A case latch swings on two spring wires, and something has to hold those wires in the latch's pressed steel dish. That is this bracket. y is measured up from the lid joint, heights from the dish's floor, x from the middle.

The dish's floor is flat down to y = -22 and has 3.3 mm holes at x = ±7.5, y = -16.5. The swinging carrier is 23 mm wide. Its rounded heels roll on your upper surface, 1 mm above the dish's floor, between y = -13 and -21. The pivot wires, 1.8 mm thick, cross at y = -17, height 7, and must float 1.6 mm down and 0.8 mm up. The springs' other legs come in at y = -8.5, height 2, and end at x = ±7.5; they are to be held there. The coils begin at x = ±15.8.

Each spring pulls upward with up to 40 N. Two brackets per case, so 20,000 a year.

The heels' rolling surface fixes the floor at 1 mm thick, and the wires call for a wall on each side. So it is a U of 1 mm DC01, made in a progressive tool and chromed. The walls stand 24 mm apart, 0.5 mm a side clear of the carrier, and end well short of the coils. At the floor there is less room: the bends, 0.8 mm in inner radius, leave 22.4 mm flat, so the outer 0.3 mm of each heel lies over a bend, which rises 0.06 mm there. The wires' 0.1 mm of play in height takes that up only while the carrier stays in the middle: 0.1 mm aside, one heel already rises 0.11 mm. So the floor as drawn is too narrow for the heels. The walls must stand 25 mm apart, which gives 23.4 mm flat, 0.2 mm a side more than the carrier, and still leaves 2.3 mm to the coils.

The pivot wires run in slots 4.2 mm long and 2 mm wide, which give exactly the float asked for and hold the wires in height. The walls go up to 10 mm, so 2 mm of steel is left above each slot.

The springs' other legs lie only 2 mm above the dish, right at the bend. I pierce a 2 mm wide window through the bend there, and the leg hooks into it. Toward the joint, where the spring pushes, 3 mm of wall remains; 40 N on 1.8 x 1 mm is 22 MPa.

The floor runs down to y = -21.5, so the heels still have support with the pivot at its lowest. Two 3.3 mm holes match the dish.

The part in CadQuery (millimetres):

```python
"""Pivot bracket. x and y are as in the brief; z = 0 lies 9 mm above the dish's floor."""

import cadquery as cq

T = 1  # sheet thickness of the dish, the carrier and the bracket
FIT = 0.1
WIDE_HOLE = 3.3
POCKET_W = 53
DISH_DEEP = 10
FLOOR = T - DISH_DEEP
FLOOR_HOLES = [(s * 7.5, -16.5) for s in (-1, 1)]
BEND_R = 0.8
SLIDE_W = 20
GUIDE_IN = SLIDE_W + 1
PIVOT_Y, PIVOT_Z = -17, -2  # the springs' legs are the pivot and float in slots
TAKE_UP, GIVE = 1.6, 0.8  # the shut latch pulls with about 80 N, and its pivot stands so far from the slots' lower and upper ends
SLOT_Y, SLOT_L = PIVOT_Y + (GIVE - TAKE_UP) / 2, TAKE_UP + GIVE - 2 * FIT
WIRE = 1.8
COIL_D = 8.5
COIL_TURNS = 2.5
COIL_PITCH = 2
ANCHOR_Y, ANCHOR_Z = PIVOT_Y + COIL_D, PIVOT_Z - COIL_TURNS * COIL_PITCH
BRACKET_IN, BRACKET_Y, BRACKET_TOP, ANCHOR_X = GUIDE_IN + 2 * T + 1, (-21.5, -4.5), 1, 10


def trough(width, floor, radius):
    """A block over the bracket's length, from floor to its top, with round lower edges."""
    y0, y1 = BRACKET_Y
    return (
        cq.Workplane("XY", origin=(0, y0, floor))
        .box(width, y1 - y0, BRACKET_TOP - floor, centered=(True, False, False))
        .edges("|Y and <Z")
        .fillet(radius)
    )


bracket = (
    trough(BRACKET_IN + 2 * T, FLOOR, BEND_R + T)
    .cut(trough(BRACKET_IN, FLOOR + T, BEND_R))
    .edges("|X and >Z")
    .fillet(2)
)

slots = (
    cq.Workplane("YZ")
    .center(SLOT_Y, PIVOT_Z)
    .slot2D(SLOT_L + WIRE + 2 * FIT, WIRE + 2 * FIT)
    .extrude(POCKET_W, both=True)
)
bracket = bracket.cut(slots)

for x in (ANCHOR_X, -ANCHOR_X - 4 * T):  # windows through the bends, for the springs' other legs
    window = (
        cq.Workplane("YZ", origin=(x, 0, 0))
        .center(ANCHOR_Y, ANCHOR_Z - 2 * T)
        .slot2D(4 * T + WIRE + 2 * FIT, WIRE + 2 * FIT, 90)
        .extrude(4 * T)
    )
    bracket = bracket.cut(window)

holes = (
    cq.Workplane("XY", origin=(0, 0, FLOOR - T))
    .pushPoints(FLOOR_HOLES)
    .circle(WIDE_HOLE / 2)
    .extrude(3 * T)
)
result = bracket.cut(holes)
```
